- Right wall of a bench machine's base. One per machine, 300 a year.
- Datum: x from the machine's middle, y back from the deck's front edge, z up from the bench. Outer face at x 340.
- It closes the ends of the front, floor and rear sheets. Profile y/z: −9/22, −51/114 (R20), 0/172, 685/172, 685/22.
- The deck rests on it at z 172, with M4 screws at x 330, y 10 and 672. All walls share about 35 kg (estimate).
- A waste-tape chute, emptied by hand, opens through it: y 73 to 571, z 69 up to the deck. The chute's frame lies against the inside.
- At z 118: 19 mm button, y −18; rocker switch 21.8 wide, 27.8 high, y 16; 16 mm socket, y 46.
- 12 mm air fitting: y 624, z 50.
- Two double USB sockets: y 29, z 55 and 75; ports 17 apart, M3 screws 48 apart.

The wall has to close the base, carry one edge of the deck and still let a 498 mm wide chute out. I cut it from 1.5 mm DC01 by laser, so all the openings for controls come in the same cut and 300 a year need no tool. It is welded to the other sheets and then powder coated.

There is one bend: a 20 mm flange turned inward at the top. The deck lies on it, and a 5.4 mm hole near each end takes a pressed-in M4 nut, as 1.5 mm of sheet is too thin for a thread.

The mouth runs from y 64 to 585 and from z 53 right out through the flange. No sill is left under the deck to catch tape, and the wall's edges stand 9 to 16 mm outside the chute's. That leaves a strip 31 mm high below the mouth, so the chute's frame, welded on inside, overlaps it by 10 mm and stiffens it.

The model, in FreeCAD:

```python
"""Base side right."""

import FreeCAD as App
import Part
from FreeCAD import Vector

LEFT = Vector(-1, 0, 0)
DOWN = Vector(0, 0, -1)
SIDES = (-1, 1)
CLEARANCE = {2: 2.4, 2.5: 2.9, 3: 3.4, 4: 4.5, 5: 5.5}
CLINCH = {3: (4.2, 6.3, 1.5), 4: (5.4, 7.9, 2)}  # hole, body, height
SHEET = 1.5
BASE_X, BASE_L, BASE_Z0, BASE_Z1, FLANGE = 340, 685, 22, 172, 20
WALL_X = BASE_X - SHEET
NOSE_Y = -51
NOSE_Z = 114
NOSE_R = 20
CHIN_Y = -9
MOUTH_Y0, MOUTH_Y1, MOUTH_Z = 64, 585, 53
START_AT, ROCKER_AT, SOCKET_AT = [Vector(BASE_X, y, 118) for y in (-18, 16, 46)]
AIR_INLET_AT = Vector(BASE_X, 624, 50)
USB_Y, USB_Z, USB_SCREW_GAP, USB_PORT_GAP = 29, (75, 55), 48, 17
USB_SCREWS = [Vector(BASE_X, USB_Y + s * USB_SCREW_GAP / 2, z) for z in USB_Z for s in SIDES]
DECK_T = 10
DECK_Z = BASE_Z1 + DECK_T
DECK_SCREWS = [Vector(330, y, DECK_Z - 4.5) for y in (10, 672)]


def prism(points, way):
    """Extrudes the polygon through the points."""
    return Part.Face(Part.makePolygon(points + points[:1])).extrude(way)


def rounded(shape, radius, centres):
    """Fillets the edges that have their middle at one of the centres."""
    edges = [e for e in shape.Edges if any((e.CenterOfMass - c).Length < 1e-4 for c in centres)]
    return shape.makeFillet(radius, edges)


def pad(x0, x1, y0, y1, z0, z1):
    return Part.makeBox(x1 - x0, y1 - y0, z1 - z0, Vector(x0, y0, z0))


def side_wall():
    """The right wall of the base with its top flange."""
    # The wall stops below the bend, where its sloping front edge is at top_y
    top_z = BASE_Z1 - 2 * SHEET
    top_y = NOSE_Y * (BASE_Z1 - top_z) / (BASE_Z1 - NOSE_Z)
    corners = [(CHIN_Y, BASE_Z0), (BASE_L, BASE_Z0), (BASE_L, top_z), (top_y, top_z), (NOSE_Y, NOSE_Z)]
    wall = prism([Vector(WALL_X, y, z) for y, z in corners], Vector(SHEET, 0, 0))
    mid_x = WALL_X + SHEET / 2
    wall = rounded(wall, NOSE_R, [Vector(mid_x, NOSE_Y, NOSE_Z)])
    wall = rounded(wall, 3, [Vector(mid_x, y, BASE_Z0) for y in (CHIN_Y, BASE_L)])

    y0, y1 = 2.5, BASE_L - 3.5
    under = BASE_Z1 - SHEET
    corners = [
        (BASE_X, BASE_Z1 - 6),
        (BASE_X, BASE_Z1),
        (BASE_X - FLANGE, BASE_Z1),
        (BASE_X - FLANGE, under),
        (WALL_X, under),
        (WALL_X, BASE_Z1 - 6),
    ]
    flange = prism([Vector(x, y0, z) for x, z in corners], Vector(0, y1 - y0, 0))
    mid_y = (y0 + y1) / 2
    flange = rounded(flange, SHEET, [Vector(WALL_X, mid_y, under)])
    flange = rounded(flange, 2 * SHEET, [Vector(BASE_X, mid_y, BASE_Z1)])
    return wall.fuse(flange).removeSplitter()


def make_base_side_right():
    mouth = pad(BASE_X - FLANGE, BASE_X, MOUTH_Y0, MOUTH_Y1, MOUTH_Z, BASE_Z1 + 5)
    mouth = rounded(mouth, 2, [Vector(BASE_X - FLANGE / 2, y, MOUTH_Z) for y in (MOUTH_Y0, MOUTH_Y1)])
    cuts = [mouth]
    for d, point in ((19.2, START_AT), (16.2, SOCKET_AT), (12.2, AIR_INLET_AT)):
        cuts.append(Part.makeCylinder(d / 2, SHEET, point, LEFT))
    cuts.append(pad(WALL_X, BASE_X, ROCKER_AT.y - 11, ROCKER_AT.y + 11, ROCKER_AT.z - 14, ROCKER_AT.z + 14))
    for s in SIDES:
        for z in USB_Z:
            y = USB_Y + s * USB_PORT_GAP / 2
            cuts.append(pad(WALL_X, BASE_X + SHEET, y - 7.5, y + 7.5, z - 3.75, z + 3.75))
    for point in USB_SCREWS:
        cuts.append(Part.makeCylinder(CLEARANCE[3] / 2, 6, point, LEFT))
    for point in DECK_SCREWS:
        cuts.append(Part.makeCylinder(CLINCH[4][0] / 2, 10, point, DOWN))
    return side_wall().cut(cuts).removeSplitter()


result = make_base_side_right()
Part.show(result)
```
